A quadcopter's battery slides lengthwise under this part, which roofs the battery's tunnel and carries the navigation board and the inertial unit. With heights taken from the battery's top face and y running tailward from the first screw pair, the upper shell has six bosses for 2 mm thread-forming screws driven from below, at x ±20 mm and y 0, 26 and 108 mm; the 1 mm board lies against the first four with its underside 10.7 mm up, the last two bosses end 11.7 mm up, and the inertial unit, 16 mm square and 6.5 mm high with its foam, sits under the board at y 13 mm. The tunnel is 60.6 mm wide between its ribs there, leads climb 8 mm ahead of the first pair, a radar board stands 30 mm behind the last, the load is a few tens of grams in a dry space, and we need 8,000 a year.

Nothing may hang down into the battery's way, yet the screws come from below. So this is a flat plate, 58.8 x 140 x 1.1 mm, with its underside 0.4 mm above the battery, and each screw head disappears into a well inside a hollow boss.

The four front bosses rise 10.3 mm and clamp the board against the shell. The rear two rise 11.3 mm, because no board lies between them and the shell. Each head bears on a 1.2 mm floor.

PC-ABS is stiff enough for so small a load, and moulding forms plate, bosses and wells in one shot; pins in the mould make the wells. Two long ribs and two cross ribs, 1 mm wide and 2.5 mm high, stiffen the thin plate on its upper side only. R0.6 at the feet of ribs and bosses eases the corners. Three rounded openings lie behind the inertial unit.

The part in build123d (millimetres):

```python
"""Deck, drawn where it stands in the aircraft: the battery's top face is at z = 116.3 and the first screw pair at y = -66; z runs up and y tailward."""

import math
from build123d import *

CORNER_R = 0.6
CLEAR_D = 2.2
HEAD_ROOM_D = 4.2
DECK_Z, DECK_X, DECK_Y, DECK_SCREWS = 116.7, 29.4, (-72, 68), [(20, -66), (20, -40), (20, 42)]
DECK_T = 1.1
NAV_Z = 127
BOARD_T = 1


def outline(points):
    """A closed outline through (u, v) or (u, v, corner radius)."""
    corners = []
    for k, (u, v, *radius) in enumerate(points):
        here = Vector(u, v)
        if radius and radius[0]:
            a, b = ((Vector(*p[:2]) - here).normalized() for p in (points[k - 1], points[(k + 1) % len(points)]))
            half = math.acos(a.dot(b)) / 2
            reach = radius[0] / math.tan(half)
            corners.append((here + a * reach, here + (a + b).normalized() * radius[0] * (1 / math.sin(half) - 1), here + b * reach))
        else:
            corners.append((here,))
    edges = []
    for corner, following in zip(corners, corners[1:] + corners[:1]):
        if len(corner) > 1:
            edges.append(Edge.make_three_point_arc(*corner))
        if (corner[-1] - following[0]).length > 1e-5:
            edges.append(Edge.make_line(corner[-1], following[0]))
    return Wire(edges)


def inset(points, by, radii=True):
    """The outline moved inward all round."""
    turn = math.copysign(1, sum(a[0] * b[1] - b[0] * a[1] for a, b in zip(points, [*points[1:], points[0]])))
    moved = []
    for k, (u, v, *radius) in enumerate(points):
        here = Vector(u, v)
        a, b = (here - Vector(*points[k - 1][:2])).normalized(), (Vector(*points[(k + 1) % len(points)][:2]) - here).normalized()
        shift = Vector(-a.Y - b.Y, a.X + b.X) * (turn * by / (1 + a.dot(b)))
        if radii and radius and radius[0]:
            radius = [max(radius[0] - by * turn * math.copysign(1, a.cross(b).Z), 0.2)]
        moved.append((u + shift.X, v + shift.Y, *radius))
    return moved


def rect(w, l, r=0, at=(0, 0)):
    return [(at[0] + a * w / 2, at[1] + b * l / 2, r) for a, b in ((1, -1), (1, 1), (-1, 1), (-1, -1))]


def pairs(spots):
    """Each spot on the left and on the right."""
    return [(side * x, *rest) for x, *rest in spots for side in (1, -1)]


def stack(levels, on=Plane.XY):
    """A solid ruled through (height, outline) levels."""
    return Solid.make_loft([on.offset(z) * outline(points) for z, points in levels], ruled=True)


def pad(points, z0, z1, draft=1.0, on=Plane.XY):
    """The outline at z0, extruded to z1 and narrowing by the draft."""
    if not draft:
        return Solid.extrude(on.offset(z0) * Face(outline(points)), on.z_dir * (z1 - z0))
    return stack([(z0, points), (z1, inset(points, abs(z1 - z0) * math.tan(math.radians(draft))))], on)


def turned(profile, at=(0, 0), on=Plane.XY):
    """The (radius, height) profile revolved about the plane's normal."""
    return on * (Pos(*at[:2]) * Solid.revolve(Plane.XZ * Face(outline(profile)), 360, Axis.Z))


def post(d, z0, z1, at=(0, 0), draft=1.0, on=Plane.XY):
    """A boss or cored hole, d across at z0 and narrowing toward z1."""
    return turned([(0, z0), (d / 2, z0), (d / 2 - abs(z1 - z0) * math.tan(math.radians(draft)), z1), (0, z1)], at, on)


def join(*solids):
    add(list(solids))


def cut(*solids):
    add(list(solids), mode=Mode.SUBTRACT)


def deck_boss_z(y):
    return NAV_Z if y < 0 else NAV_Z + BOARD_T


y0, y1 = DECK_Y
with BuildPart() as deck:
    add(pad(rect(2 * DECK_X, y1 - y0, 3, (0, (y0 + y1) / 2)), DECK_Z, DECK_Z + DECK_T, 0))
    join(*(pad(rect(1, y1 - y0 - 6, 0, (x, (y0 + y1) / 2)), DECK_Z + 1, DECK_Z + 3.6) for x in (-26, 26)),
         *(pad(rect(52, 1, 0, (0, y)), DECK_Z + 1, DECK_Z + 3.6) for y in (-14, 26)),
         *(post(HEAD_ROOM_D + 2, deck_boss_z(y), DECK_Z, (x, y), -0.8) for x, y in pairs(DECK_SCREWS)))
    floors = faces().filter_by(Plane.XY).filter_by_position(Axis.Z, DECK_Z + DECK_T - 0.01, DECK_Z + DECK_T + 0.01)
    rim = max(floors, key=lambda face: face.bounding_box().size.X).outer_wire().edges()
    fillet([edge for edge in floors.edges() if edge not in rim], CORNER_R)
    cut(*(post(HEAD_ROOM_D, deck_boss_z(y) - 1.2, DECK_Z - 1, (x, y), -0.8) for x, y in pairs(DECK_SCREWS)), *(post(CLEAR_D, 110, 130, at, 0) for at in pairs(DECK_SCREWS)))
    cut(*(pad(rect(16, 26, 4, at), 110, 125, 0) for at in pairs([(11, 6)])), pad(rect(24, 26, 4, (0, 46)), 110, 125, 0))

result = deck.part
```
